- The front end of a stepper motor: it holds the front bearing and is the motor's mounting face. Datum: the stator's end face, z forward.
- Stator: 56.4 mm square, bore Ø35, rotor 2 mm inside.
- Bearing 22 mm outside, z = 1.5 to 8.5, pushed forward by a spring of about 23 N and stopped here. An 8 mm shaft passes through.
- Coil ends: 5.5 mm high, out to an octagon 25.6 mm from axis to flat.
- Mounting face at z = 11: pilot 38.1 h6 × 1.6 and four 5 mm holes on a 47.14 mm square. M4 × 8 screws with heads 7 × 2.8 mm come from behind and need 5.4 mm in the mount.
- Four M3 × 35 tie screws, heads 5.6 × 2.4 mm, at (16.2, -24.7) and every 90°. They stay below the face and reach 8 to 9 mm past the 18.5 mm stator.
- Reaction torque 2 N·m at worst. Yearly need: 10,000.

A casting gives the coil room, ears and screw notches in one shot, so I use die-cast A380 and machine only the fits, faces and holes. The Ø34.99 register and the bearing pocket are turned together; the pilot is then turned with the bell centred on that pocket, so bore, shaft and mount line up.

The pocket ends at z = 8.5 in a lip with a Ø15 hole. The lip is 4.1 mm thick and takes the spring's push. The coil room is 6.5 mm deep, 1 mm over the coils.

The ears are 5 mm thick. Flat seats 2.4 mm deep from behind leave 2.6 mm under each M4 head, so an 8 mm screw reaches 5.4 mm into the mount. Each tie screw's head sits in a notch 3.4 mm deep, open to the side, and ends 1 mm below the face. The notches narrow inward to keep clear of the M4 seats.

CAD program (CadQuery, mm):

```python
"""Front bell."""

import math

import cadquery as cq

FRAME, BOLT_SQUARE, MOTOR_HOLE = 56.4, 47.14, 5
MOTOR_PILOT = 38.09
MOTOR_PILOT_H = 1.6
FRONT_H = 11
EAR_H = 5
EAR_R, RELIEF_R, LOBE_R = 4, 4.3, 2
TIE_AT, TIE_HOLE, NOTCH_W, NOTCH_L, NOTCH_H = (16.2, -24.7), 3.4, 7, 6.7, 3.4
EAR_SINK, NOTCH_FLARE = (7.3, 2.4), 5  # flat seats for low-head screws under the ears; the notches narrow inward to clear them
DRAFT, CORE_DRAFT = 1.5, 3
ROOM = 26
FRONT_ROOM_H = 6.5
HUB_D, REGISTER_D, REGISTER_H, REGISTER_LEAD, REGISTER_RELIEF = 36, 34.99, 1.3, 0.1, 0.3  # the register reaches 1.3 into the stator's bore
CORE_IN, CORE_OUT, CORE_H = 12.9, 15.8, 7
FRONT_POCKET = 8.5
LIP_D = 15
POLES = 8
BORE = 35
MOTOR_BEARING = (8, 22, 7)
EDGE = 0.3
CORNERS = [(x * BOLT_SQUARE / 2, y * BOLT_SQUARE / 2) for x, y in ((1, 1), (-1, 1), (-1, -1), (1, -1))]
TIES = [(TIE_AT[0], TIE_AT[1]), (-TIE_AT[1], TIE_AT[0]), (-TIE_AT[0], -TIE_AT[1]), (TIE_AT[1], -TIE_AT[0])]


def turned(*points):
    """A solid of revolution from (diameter, z) points."""
    return cq.Workplane("XZ").polyline([(d / 2, z) for d, z in points]).close().revolve(360, (0, 0, 0), (0, 1, 0))


def body_outline():
    """The square of stator and bells, its corners relieved for the mounting screws."""
    relief = FRAME - BOLT_SQUARE + 2 * RELIEF_R
    return (
        cq.Sketch()
        .rect(FRAME, FRAME)
        .rarray(FRAME, FRAME, 2, 2)
        .rect(relief, relief, mode="s")
        .reset()
        .vertices("not (>X or <X or >Y or <Y)")
        .fillet(RELIEF_R)
        .reset()
        .vertices(">X or <X or >Y or <Y")
        .fillet(LOBE_R)
        .reset()
    )


def octagon(apothem):
    return cq.Sketch().regularPolygon(apothem / math.cos(math.pi / POLES), POLES, 180 / POLES)


def bell_core(room_h):
    """What the die's core leaves hollow in a bell: the room for the coil ends, and a groove round the bearing boss."""
    hub_top = HUB_D + 2 * room_h * math.tan(math.radians(CORE_DRAFT))
    room = (
        cq.Workplane("XY")
        .placeSketch(octagon(ROOM).vertices().fillet(2).reset())
        .extrude(room_h, taper=CORE_DRAFT)
        .cut(turned((0, 0), (HUB_D, 0), (hub_top, room_h), (0, room_h)))
        .faces(">Z")
        .edges()
        .fillet(1)
    )
    groove = (
        cq.Sketch()
        .push([((CORE_IN + CORE_OUT) / 2, (CORE_H - REGISTER_H) / 2)])
        .trapezoid(CORE_OUT - CORE_IN, CORE_H + REGISTER_H, 90 - CORE_DRAFT)
        .reset()
        .vertices(">Y")
        .fillet(0.8)
        .reset()
    )
    return room.union(cq.Workplane("XZ").placeSketch(groove).revolve(360, (0, 0, 0), (0, 1, 0)))


def bell_seats(pocket, height):
    """What the lathe takes out of a bell: the bearing pocket, its lip, and the rim of the register."""
    d, mouth = MOTOR_BEARING[1], -REGISTER_H
    return [turned((0, mouth), (d + 2 * EDGE, mouth), (d, mouth + EDGE), (d, pocket), (LIP_D, pocket), (LIP_D, height), (0, height)),
            turned((REGISTER_D - 2 * REGISTER_LEAD, mouth), (REGISTER_D, mouth + REGISTER_LEAD), (REGISTER_D, REGISTER_RELIEF), (HUB_D + 1, REGISTER_RELIEF), (HUB_D + 1, mouth))]


def tie_notch():
    """A notch in the side for a tie screw's head, drawn at its wide top and narrowing downwards."""
    spread = NOTCH_H * math.tan(math.radians(CORE_DRAFT))
    slope = math.tan(math.radians(NOTCH_FLARE))
    half = NOTCH_W / 2 + spread / math.cos(math.radians(NOTCH_FLARE))
    x, side = TIE_AT[0], -FRAME / 2
    outer, inner = half + 2 * slope, half - (NOTCH_L + spread) * slope
    outline = (
        cq.Sketch()
        .polygon([
            (x - outer, side - 2),
            (x + outer, side - 2),
            (x + inner, side + NOTCH_L + spread),
            (x - inner, side + NOTCH_L + spread),
            (x - outer, side - 2),
        ])
        .vertices(">Y")
        .fillet(3 + spread)
        .reset()
    )
    return (
        cq.Workplane("XY", origin=(0, 0, FRONT_H))
        .placeSketch(outline)
        .extrude(-NOTCH_H, taper=CORE_DRAFT)
        .faces("<Z")
        .edges()
        .fillet(0.4)
    )


def front_casting():
    """The front bell before it is bored and drilled; z = 0 lies on the stator."""
    ear_plane = cq.Workplane("XY", origin=(0, 0, FRONT_H - EAR_H))
    ears = cq.Sketch().rect(FRAME, FRAME).vertices().fillet(EAR_R).reset()
    bell = (
        ear_plane.placeSketch(body_outline()).extrude(EAR_H - FRONT_H, taper=DRAFT)
        .union(ear_plane.placeSketch(ears).extrude(EAR_H, taper=DRAFT))
        .union(cq.Workplane("XY", origin=(0, 0, FRONT_H)).circle(MOTOR_PILOT / 2).extrude(MOTOR_PILOT_H))
        .union(cq.Workplane("XY").circle(BORE / 2).extrude(-REGISTER_H))
        .cut(bell_core(FRONT_ROOM_H))
    )
    notch = tie_notch()
    for i in range(4):
        bell = bell.cut(notch.rotate((0, 0, 0), (0, 0, 1), 90 * i))
    return bell


bell = front_casting()
for seat in bell_seats(FRONT_POCKET, FRONT_H + MOTOR_PILOT_H):
    bell = bell.cut(seat)

result = (
    bell.faces(">Z")
    .edges(cq.selectors.RadiusNthSelector(-1))
    .chamfer(EDGE)
    .copyWorkplane(cq.Workplane("XY", origin=(0, 0, FRONT_H + MOTOR_PILOT_H)))
    .pushPoints(TIES)
    .hole(TIE_HOLE)
    .copyWorkplane(cq.Workplane(cq.Plane((0, 0, FRONT_H - EAR_H), (1, 0, 0), (0, 0, -1))))
    .pushPoints(CORNERS)
    .cboreHole(MOTOR_HOLE, EAR_SINK[0], EAR_SINK[1])
)
```
